- Closes the hole through which rollers are fed into a crossed-roller bearing, and carries the outer race on across it.
- Datum: the joint's axis; r is the distance from it.
- Hole: 10 mm, radial, from the outer ring's bore at r = 69.5 to its outside at r = 85. Nothing may project there.
- Rollers: 6 mm, crossed at 45 degrees, centred at r = 69 on the hole's axis. The ring's race is a 90 degree vee with a relief 1.5 mm wide, down to r = 73.25.
- A 3 mm pin, parallel to the joint's axis, crosses the hole at r = 79.5.
- Worst roller force: about 500 N, at 45 degrees. Speed is low.
- The bearing is full of grease, which must not come out here.
- Needed: 2,500 a year.

Rollers must not feel the joint, so the plug is of race steel, 100Cr6, turned, hardened and ground to 9.99 mm for a 10 mm hole. Its vee follows the race's arc. It is finish-ground in place, pinned in its ring, because two separately ground pieces would leave a step.

The vee is 7.5 mm wide at the face, which leaves about 1.2 mm of body at each side. A straight 1.5 mm slot continues the relief.

The cross hole for the pin lies 10 mm behind the face. The pin fixes depth, but rotation only to within half a turn: the plug also goes in turned by 180°, and its vee, ground in place, may then leave a step. A plain end wouldn't show which way round it was ground, so the outer end has a drilled dot, 1 mm wide and 0.3 mm deep, 3 mm off centre. The dot lies toward the side from which the pin goes in, both for grinding and whenever the plug is put back; each plug stays with its own ring. The outward part of the roller force is 500 x cos 45° = 354 N; shared by two pin sections of 7.1 mm², that is 25 MPa.

A groove 1.4 mm wide and 8.4 mm across at its floor, 6 mm from the face, takes a 1 mm O-ring between race and pin. At 15.3 mm long the plug ends 0.2 mm below the ring's outside.

CAD program (FreeCAD, mm):

```python
"""Loading plug.

The origin is the middle of its inner face, at r = 69.5; Z points outward, and Y is parallel to the joint's axis, toward the side from which the pin goes in.
"""

import FreeCAD as App
import Part
from FreeCAD import Vector

edge, burr = 0.5, 0.3
locate = 0.01  # play of the plug in its hole, on the diameter
dowel_d = 3
mount_pcd = 159
race_d = 138
race_gap = 1
race_half = 4.25
race_relief = 1.5
plug_d = 10
plug_l = 15.3
plug_groove_d = 8.4
plug_groove_w = 1.4
plug_groove_z = 6
dot_d = 1
dot_h = 0.3
dot_y = 3  # off centre, toward the side from which the pin goes in


def section(outside, inside):
    """Half section of a turned piece, with its chamfers."""
    corners = outside + inside[::-1]
    points = []
    for i, (d, z, *size) in enumerate(corners):
        corner = Vector(d / 2, 0, z)
        if size:
            for c in (corners[i - 1], corners[(i + 1) % len(corners)]):
                toward = Vector(c[0] / 2, 0, c[1]) - corner
                points.append(corner + toward * (size[0] / toward.Length))
        else:
            points.append(corner)
    return Part.Face(Part.makePolygon(points + points[:1]))


def ring_groove(d, floor_d, z):
    """The corners of a groove for a 1 mm O-ring round the plug."""
    return [(each_d, z + side * plug_groove_w / 2) for each_d, side in ((d, -1), (floor_d, -1), (floor_d, 1), (d, 1))]


plug_face_r = (race_d + race_gap) / 2
plug_outside = [(plug_d - locate, 0, burr), (plug_d - locate, plug_l, edge)]
plug_groove = ring_groove(plug_d - locate, plug_groove_d, plug_groove_z)
plug_pin_z = mount_pcd / 2 - plug_face_r

half = section(plug_outside[:1] + plug_groove + plug_outside[1:], [(0, 0), (0, plug_l)])
plug = half.revolve(Vector(0, 0, 0), Vector(0, 0, 1), 360)

# the raceway, from the pitch circle outward; its tip is cut flat, inside the relief
race_top = race_half - race_gap / 2
tip = race_relief / 4
vee = Part.Face(Part.makePolygon([
    Vector(0, -race_half, -race_gap / 2),
    Vector(0, -tip, race_top - tip),
    Vector(0, tip, race_top - tip),
    Vector(0, race_half, -race_gap / 2),
    Vector(0, -race_half, -race_gap / 2),
]))
joint_centre, joint_axis = Vector(0, 0, -plug_face_r), Vector(0, 1, 0)
vee.rotate(joint_centre, joint_axis, -10)
raceway = vee.revolve(joint_centre, joint_axis, 20)
relief = Part.makeBox(plug_d, race_relief, 2 * race_top, Vector(-plug_d / 2, -race_relief / 2, -race_top))
plug = plug.cut(relief).cut(raceway)

plug = plug.cut(Part.makeCylinder(dowel_d / 2, plug_d, Vector(0, -plug_d / 2, plug_pin_z), Vector(0, 1, 0)))

# the dot, left by a drill's point: it shows which way round the vee was ground
dot = Part.makeCone(0, dot_d, 2 * dot_h, Vector(0, dot_y, plug_l - dot_h))  # its upper half stands clear of the plug
plug = plug.cut(dot)

result = plug
Part.show(result)
```
